We need a cover for the three motor leads that run along the top of each arm of a small quadcopter. Measure from the motor's axis inward along the arm, and up from the arm's flat top.

The leads are 1.3 mm thick and lie side by side, 4 mm wide in all, with their centres 1.3 mm up. They leave a shrink sleeve that ends at 15.5 mm. At 50 mm they enter a soft hood on the body, whose mouth is 7.7 mm wide at the foot, 5.6 mm at the top and 3.36 mm high inside. The cover's inner end should lie under that hood. The arm is 7.3 mm wide at 21 mm and 8.6 mm at 51 mm.

It sees propeller wash, grass and knocks. It has to come off when an arm is changed, without tools, and the arm may not be drilled. 20,000 a year.

With no holes allowed in the arm, the cover is stuck down with double-sided tape under its feet, which peels off for a repair. The hood holds the inner end as well.

At 20,000 a year a mould pays. ABS suits it: stiff in a thin section, and tape holds on it. The part is a plain channel, 30.5 mm long, from 21 to 51.5 mm, so 1.5 mm of it lies under the hood.

Outside it is 7 mm wide at the foot and 3.1 mm high, with bevelled shoulders up to a 4.8 mm top. That passes the hood's mouth with 0.26 mm to spare in height, less the thickness of the tape, which lifts the cover. Tape 0.15 mm thick leaves 0.11 mm; it should be no thicker than 0.2 mm. Inside it is 5.2 mm wide and 2.1 mm high, so the leads, whose tops lie at 1.95 mm, fit without being pinched. The feet are 0.9 mm thick and the roof 1 mm. The flanks lean by 4 degrees or more, so the channel leaves a simple two-part mould without slides.

The model, in CadQuery:

```python
"""Wire cover. x runs outward along the arm from the motor's axis, so the cover lies at negative x; z is up from the arm's top."""

import cadquery as cq

DUCT_FROM, DUCT_TO, DUCT_FOOT, DUCT_TOP, DUCT_H, DUCT_WALL = -51.5, -21, 3.5, 2.4, 3.1, 0.9


def both_sides(half):
    """A closed outline from its right half."""
    return half + [(-x, y) for x, y in reversed(half) if x]


def channel(foot, top, height):
    """A section with bevelled shoulders."""
    return both_sides([(top, height), (foot - 0.15, height - (foot - top)), (foot, 0)])


cover = (
    cq.Workplane("YZ")
    .workplane(offset=DUCT_FROM)
    .polyline(channel(DUCT_FOOT, DUCT_TOP, DUCT_H))
    .close()
    .polyline(channel(DUCT_FOOT - DUCT_WALL, DUCT_TOP - 0.45, DUCT_H - DUCT_WALL - 0.1))
    .close()
) if False else (
    cq.Workplane("YZ", origin=(DUCT_FROM, 0, 0))
    .polyline(channel(DUCT_FOOT, DUCT_TOP, DUCT_H))
    .close()
    .extrude(DUCT_TO - DUCT_FROM)
    .cut(
        cq.Workplane("YZ", origin=(DUCT_FROM, 0, 0))
        .polyline(channel(DUCT_FOOT - DUCT_WALL, DUCT_TOP - 0.45, DUCT_H - DUCT_WALL - 0.1))
        .close()
        .extrude(DUCT_TO - DUCT_FROM)
    )
)

result = cover
```
